A small wind turbine sits on top of a steel mast tube, and a rigger must be able to take it off with hand tools. Please design the ring at the tube's upper end that it bolts to.

Take the bolting face as datum. The turbine's own flange is 105 mm across. It has a recess 97 mm across and 2.5 mm deep, and above the recess's floor six M8 threads, 11.5 mm long, on an 80 mm circle. Screws can only come from below, beside the tube. The tube is 57.15 mm outside with a 4.5 mm wall and ends 5 mm below the datum. Stay within 105 mm diameter.

In a storm the wind pushes with 600 N, 210 mm above the joint. Braking twists it with 50 N m. The joint also carries the earth connection. Expect driving rain and -30 to 50 °C. We need 3,000 a year.

The storm puts 600 × 0.21 = 126 N m on the joint, so the worst screw sees 4 × 126 / (6 × 0.08) = 1.05 kN, which is little for an M8.

I cut the ring from S235 plate, which welds and galvanises well, and turn it. A raised face 96.5 mm across leaves 0.25 mm all round in the recess, with room for the zinc. It is 3 mm high against the recess's 2.5 mm, so the joint closes there and not at the rim. That face gets no powder, because the earth path crosses it.

The 57.45 mm bore slips over the tube, and the 5 mm above the tube's end takes an inner weld. The 14.5 mm counterbores leave 4.2 mm beside the tube, enough for a 4 mm fillet weld outside. They are 8.2 mm deep and hide the 8 mm heads. With 4.5 mm left under each head, an M8 x 16 screw fills the 11.5 mm thread and ends flush.

CAD program (build123d, mm):

```python
"""Pole flange."""

from build123d import *

OVER = Rot(180, 0, 0)
M4, M6, M8, M16 = 4, 6, 8, 16
THREADS = {M4: (0.7, 3.3, 4.5), M6: (1, 5, 6.6), M8: (1.25, 6.8, 9), M16: (1.5, 14.5, 16.5)}
EDGE = 0.5  # chamfer on turned edges
POLE_D = 57.15
POLE_FLANGE_D, POLE_FLANGE_T, POLE_FLANGE_EDGE = 101, 12.7, 3
REGISTER_D, REGISTER_H, REGISTER_PLAY = 97, 2.5, 0.5  # the flange's raised face centres the turbine, with room for the zinc; jointing compound fills the seam round it
WELD_PLAY = 0.3
FLANGE_CIRCLE, FLANGE_BOLTS = 80, 6
FLANGE_SINK_D, FLANGE_SINK = 14.5, 8.2  # the heads lie sunk in the pole's flange, between its weld and its rim, and the tips end flush


def turned(profile):
    """A body of revolution about Z from its corners: (r, z), or (r, z, radius) where it is rounded."""
    with BuildPart(mode=Mode.PRIVATE) as body:
        with BuildSketch(Plane.XZ) as half:
            with BuildLine():
                Polyline(*(corner[:2] for corner in profile), close=True)
            make_face()
            for r, z, radius in (corner for corner in profile if len(corner) == 3):
                fillet(half.vertices().sort_by_distance((r, z, 0))[0], radius)
        revolve(axis=Axis.Z)
    return body.part


def raised_face():
    """From the bolting face, z = 0, down to the rim."""
    r, shoulder = (REGISTER_D - REGISTER_PLAY) / 2, -REGISTER_H - REGISTER_PLAY
    return [(r - EDGE, 0), (r, -EDGE), (r, shoulder), (POLE_FLANGE_D / 2, shoulder)]


with BuildPart() as flange:
    add(turned([(0, 0), *raised_face(), (POLE_FLANGE_D / 2, -POLE_FLANGE_T, POLE_FLANGE_EDGE), (0, -POLE_FLANGE_T)]))
    Hole((POLE_D + WELD_PLAY) / 2)
    with Locations(Pos(0, 0, -POLE_FLANGE_T) * OVER):
        with PolarLocations(FLANGE_CIRCLE / 2, FLANGE_BOLTS):
            CounterBoreHole(THREADS[M8][2] / 2, FLANGE_SINK_D / 2, FLANGE_SINK)

result = flange.part
```
